- Dark trim for the rear half of a head made of two white shells, one on each side. No fastener may show.
- Measure from the head's middle: x sideways, y up, z forward, seam at z 0.
- Rear shell surface at mid-height: x = 118a − 1.66a³b and z = −95b, where a^2.6 + b^2.6 = 1, shrinking to nothing at y ±123 with an exponent of 2.9. The surface is the same on both sides after half a turn about z.
- The rear shell's rim has two notches on each side, at y ±30, each 9.3 mm wide and 2 mm deep from the seam.
- The front shell's wall is 2.5 mm thick; its inside is free just forward of the notches. It closes last, from the front.
- A front panel meets this one at the seam, where it is 122 mm high and stands 2 mm proud.
- Handling loads only.
- Quantity: 60,000 a year, two per machine.

With no visible fastener allowed, the shells themselves can hold the panel, since the front one closes last. Two tabs, 9 mm wide and 2 mm thick, lie in the rear shell's notches. Each ends in a hook that reaches 5.5 mm forward behind the front shell's wall. Once the shells are shut, the panel can't be pulled straight off. The tabs alone don't hold its round end, though: 0.1 mm of slack where they cross the 2.5 mm wall lets that end lift by up to 0.1 × 55 / 2.5 = 2.2 mm, and 10 N under it can then bend the two tabs with 10 × 55 / (2 × 9 × 2² / 6) = 46 MPa, about the yield stress of ABS. So a strip of double-sided acrylic tape, 30 mm high, 10 mm wide and 0.2 mm thick, holds that end to the rear shell, out of sight, with its middle 46 mm behind the seam. There the 10 N becomes 10 × 55 / 46 = 12 N, or 0.4 N per mm of the strip's height, and such tape peels off ABS at about 1 N per mm. It is 0.05 mm thicker than the gap under the skin, which the tabs' slack allows. The panel is pressed on before the front shell closes, with its tabs held back against the floors of their notches, because the tape grips at once.

The skin is 1.85 mm thick and stands 0.15 mm off the shell, so its face is 2 mm proud, like its neighbour's. Its outline is 122 mm high at the seam and closes to a round end 55 mm behind it.

The outline and tabs are symmetrical about mid-height, so half a turn makes the same piece fit the other side. One mould then serves all 60,000. ABS suits a visible skin that carries no load. The part is drawn sideways from the mould, along the tabs, which lets the hooks form without a slide.

CAD program (CadQuery, mm):

```python
"""Rear panel."""

import math
import cadquery as cq

WALL, THIN, DRAFT = 2.5, 2.0, 0.7
HEAD_HALF, HEAD_HIGH, HEAD_FRONT, HEAD_REAR = 118, 123, 105, 95
PLAN_FULL, SIDE_FULL, SEAM_DRAFT = 2.6, 2.9, 1.0  # 2 would be an ellipse
PANEL_GAP, PANEL_OUT = 0.15, 2.0  # in the gap, a strip of 0.2 tape holds the round end to the rear shell
TAB_Y, TAB_WIDE, TAB_TIP, TAB_HOOK = 30, 9, 112.6, 5.5  # hooks of the rear panels
PANEL_REAR = [(0, 61), (-20, 56), (-40, 40), (-52, 18), (-55, 0)]


def sin(angle):
    return math.sin(math.radians(angle))


def cos(angle):
    return math.cos(math.radians(angle))


def tan(angle):
    return math.tan(math.radians(angle))


def squircle(angle, full):
    reach = (abs(cos(angle)) ** full + abs(sin(angle)) ** full) ** (-1 / full)
    return reach * cos(angle), reach * sin(angle)


def skin(side, grow=0.0):
    """The front (1) or rear (-1) half of the head's body, lofted through level sections; it runs a little past the seam."""
    deep, half = (HEAD_FRONT if side > 0 else HEAD_REAR) + grow, HEAD_HALF + grow
    plan = [(half * x - math.copysign(1, x) * abs(x) ** 3 * deep * z * tan(SEAM_DRAFT), side * deep * z) for z, x in (squircle(a, PLAN_FULL) for a in range(-90, 91, 10))]
    plan = [(-half - 0.2, -side * 12), *plan, (half + 0.2, -side * 12)]
    sections = []
    for wide, high in (squircle(a, SIDE_FULL) for a in range(-77, 78, 7)):
        points = [cq.Vector(x * wide, high * (HEAD_HIGH + grow), z * wide) for x, z in plan]
        sections.append(cq.Wire.assembleEdges([cq.Edge.makeSpline(points), cq.Edge.makeLine(points[-1], points[0])]))
    return cq.Workplane(obj=cq.Solid.makeLoft(sections))


def panel_prism(edge):
    """All that lies inside a panel's outline, on the left."""
    lower = [(z, -y) for z, y in reversed(edge)]
    return cq.Workplane("ZY").spline([*edge, *lower[1:]]).close().extrude(-130)


# they lie in notches of the rear shell's rim and hook behind the front shell's wall
tabs = cq.Workplane()
front_room = skin(1, -WALL - 0.1)
for y in (TAB_Y, -TAB_Y):
    # drawn from the side of the head, looking inward; local x points down
    sideways = cq.Plane(
        origin=(HEAD_HALF, y, 0),
        xDir=(-sin(2 * DRAFT), 0, -cos(2 * DRAFT)),
        normal=(-cos(2 * DRAFT), 0, sin(2 * DRAFT)),
    )
    tongue = (
        cq.Workplane(sideways)
        .workplane(offset=-1)
        .moveTo(THIN / 2, 0)
        .rect(THIN, TAB_WIDE)
        .extrude(HEAD_HALF - TAB_TIP + 1, taper=DRAFT)
    )
    hook = (
        cq.Workplane(sideways)
        .moveTo((1 - TAB_HOOK) / 2, 0)
        .rect(1 + TAB_HOOK, TAB_WIDE - 0.4)
        .extrude(HEAD_HALF - TAB_TIP, taper=DRAFT)
        .intersect(front_room)
    )
    tabs = tabs.union(tongue).union(hook)
tabs = tabs.intersect(skin(-1, 1))

panel = (
    skin(-1, PANEL_OUT)
    .cut(skin(-1, PANEL_GAP))
    .intersect(panel_prism(PANEL_REAR))
    .union(tabs)
)

result = panel
```
